Each side of a short belt conveyor needs a beam that ties its two 76 mm rollers together, 740 mm apart; 240 a year. Distances run up the belt from the lower roller's axis, heights from the line between the axes. Roller end plates screw on with M6 at 48, 92, 648 and 692 mm, ±20 high, and slide 8 mm each way to tension the belt. The rollers' 20 mm journals pass the beam's ends. Legs take M6 at 356 and 386 mm, ±20 high. Tensioning blocks take M5 at 162.5 mm, ±10 high, and a fence on one side takes M5 at 255 and 485 mm, +20 high. M5 screws pass through to the belt's bed at 300, 440 and 560 mm, +20 high. The belt pulls up to 500 N along each beam.

The belt's pull hardly loads a beam like this, so the screws set its section. I take a stock aluminium extrusion, 20 × 80 mm. The 80 mm height leaves 20 mm outside the screw rows, and the 20 mm width gives M6 a deep thread without inserts. A slot runs along the middle of both faces, clear of every hole.

It is sawn to 700 mm, drilled and tapped in a jig, and anodised. Each end stops 20 mm from the roller's axis. When the roller is slid 8 mm inward to fit the belt, its journal still clears the beam by 2 mm.

All holes go straight through and the section is symmetrical, so the same beam serves both sides. The side without the fence simply has two unused threads.

CAD program (OpenSCAD, mm):

```openscad
// Conveyor beam. The lower roller's axis is at x = 0, z = 0, and x runs down the belt, so distances up the belt are negative.

$fn = 96;
eps = 0.01;

function grid(us, vs) = [for (u = us, v = vs) [u, v]];
function both(half, middle = 0) = [middle - half, middle + half];

CLEAR_5 = 5.5;  // ISO 273, medium
CONVEYOR_LONG = 740;
BEAM = [20, 80];
BEAM_SHORT = 20;
END_SCREWS = grid([-92, -48], both(20));
JACK_SCREWS = grid([-162.5], both(10));
BED_SCREWS = grid([-560, -440, -300], [20]);
FENCE_RAIL_SCREWS = grid([-485, -255], [20]);
LEG_PLATE_SCREWS = grid(both(15, -371), both(20));

BEAM_X = [BEAM_SHORT - CONVEYOR_LONG, -BEAM_SHORT];
TAIL_END_SCREWS = [for (p = END_SCREWS) [-CONVEYOR_LONG - p[0], p[1]]];

// Holes along y, through the beam, at (x, z) points.
module holes(d, points) {
    for (p = points)
        translate([p[0], -eps, p[1]])
            rotate([-90, 0, 0])
                cylinder(d = d, h = BEAM[0] + 2 * eps);
}

// (y, z) of the conveyor's side profile, with a slot in each face.
module beam_section() {
    wide = BEAM[0];
    half = BEAM[1] / 2;
    slot = [[0, 3], [2, 3], [2, 5], [7, 5], [7, -5], [2, -5], [2, -3], [0, -3]];
    polygon(concat(
        [[0, half]],
        slot,
        [[0, -half], [wide, -half]],
        [for (i = [len(slot) - 1 : -1 : 0]) [wide - slot[i][0], slot[i][1]]],
        [[wide, half]]
    ));
}

module conveyor_beam() {
    difference() {
        translate([BEAM_X[0], 0, 0])
            rotate([90, 0, 90])
                linear_extrude(height = BEAM_X[1] - BEAM_X[0])
                    beam_section();
        holes(6, concat(END_SCREWS, TAIL_END_SCREWS, LEG_PLATE_SCREWS));
        holes(5, concat(JACK_SCREWS, FENCE_RAIL_SCREWS));
        holes(CLEAR_5, BED_SCREWS);
    }
}

conveyor_beam();
```
